- Screwed into the head of a forklift's lifting ram, it guides the rod, holds its seals and ends the stroke.
- Datum: the ram head's top face, z up, mm.
- Rod: 30 across, hard-chromed, stroke 2,000.
- Ram head: 62 across, threaded M48 x 1.5 down to z -40. A recess at its mouth, 55.4 across and 2.4 deep, holds an O-ring 48 x 3.
- Rod seal: U-cup 30 x 40 x 7, pressure from below.
- Wiper: snap-in, 30 x 38 x 5, for an ISO 6195 type A groove; its lip stands out at the top.
- The piston, 44.7 across, strikes it from below at full stroke.
- Pressure: 120 bar at most. Side load on the rod is slight.
- Dust, indoors. 300 a year; fitters change the seals.

Oil can creep up the thread as far as the O-ring, so 120 bar acts on the ring between 30 and 55.4 mm: 20 kN. The piston at its stop can add 8.5. Over 32 mm of M48 thread that is about 12 MPa in shear, so strength leaves the material free.

Cast iron suits the rod best: it runs well on chrome and needs no separate bush. The gland is turned and threaded from continuous-cast bar, which is dense enough to hold oil.

It guides the rod over 33 mm in a 30.1 mm bore. Below lies the U-cup in a closed groove, 40 x 8, where the oil presses it open. Above lies the wiper's groove, 38 x 5, under a 2 mm lip. The flange is as wide as the ram head, closes the O-ring's recess, and has two 5.5 mm holes for a pin spanner. The thread stops 8 mm under the flange, at a relief.

The relief runs up to z -2, which leaves a plain 48 mm land 2 mm high for the O-ring. The head's thread begins at z -2.4 and is 46.4 mm inside, so the land ends 0.4 mm above it and the flange seats. A land down to z -4 would meet the thread and hold the flange 1.6 mm off, and the O-ring, 3 mm thick in a gap of 4, wouldn't seal. In the 2.4 mm recess it is squeezed by a fifth.

The part in FreeCAD (millimetres):

```python
"""Side gland."""

import math
import FreeCAD as App
import Part
from FreeCAD import Vector

Z = Vector(0, 0, 1)


def ring(radius, count, start=0, centre=(0, 0)):
    """Points evenly spaced on a circle."""
    return [polar(radius, start + 360 * k / count, centre) for k in range(count)]


def polar(radius, angle, centre=(0, 0)):
    return (centre[0] + radius * math.cos(math.radians(angle)), centre[1] + radius * math.sin(math.radians(angle)))


def level(points, z):
    return [Vector(*p, z) for p in points]


GLAND_L = 40
GLAND_FLANGE = 14
GLAND_LIP = 6
SEAL_GROOVE = 8
WIPER_OVER = 8
WIPER_MOUTH = 5.5
WIPER_GROOVE = 5
WIPER_LIP = 2
RING_LAND = 2  # carries the O-ring, and ends above the head's thread, which begins 2.4 under the flange
rod, thread, collar = 30, 48, 62


def drill(shape, spots, way, d, depth):
    return shape.cut([Part.makeCylinder(d / 2, depth, p, way) for p in spots])


def section(*points):
    """Half the section of a round piece, through (diameter, z) or (diameter, z, chamfer)."""
    path = []
    for before, p, after in zip((points[-1], *points), points, (*points[1:], points[0])):
        corner = Vector(p[0] / 2, 0, p[1])
        if len(p) > 2:
            for q in (before, after):
                path.append(corner + (Vector(q[0] / 2, 0, q[1]) - corner).normalize() * p[2])
        else:
            path.append(corner)
    return Part.Face(Part.makePolygon(path + [path[0]]))


SEAL_LOW = GLAND_LIP - GLAND_L
SEAL_TOP = SEAL_LOW + SEAL_GROOVE
WIPER_TOP = GLAND_FLANGE - WIPER_LIP
WIPER_LOW = WIPER_TOP - WIPER_GROOVE

guide, lip, groove, mouth, heel = rod + 0.1, rod + 2, rod + 10, rod + WIPER_MOUTH, rod + WIPER_OVER
half = section((lip, -GLAND_L, 0.5), (thread, -GLAND_L, 1.2), (thread, -8), (thread - 2.4, -8), (thread - 2.4, -RING_LAND), (thread, -RING_LAND), (thread, 0), (collar, 0), (collar, GLAND_FLANGE, 1),
               (mouth, GLAND_FLANGE), (mouth, WIPER_TOP), (heel, WIPER_TOP), (heel, WIPER_LOW), (guide, WIPER_LOW), (guide, SEAL_TOP), (groove, SEAL_TOP), (groove, SEAL_LOW), (lip, SEAL_LOW))
gland = half.revolve(Vector(0, 0, 0), Z, 360)
gland = drill(gland, level(ring(collar / 2 - 7, 2), GLAND_FLANGE), -Z, 5.5, 6)  # for a pin spanner

result = gland
Part.show(result)
```
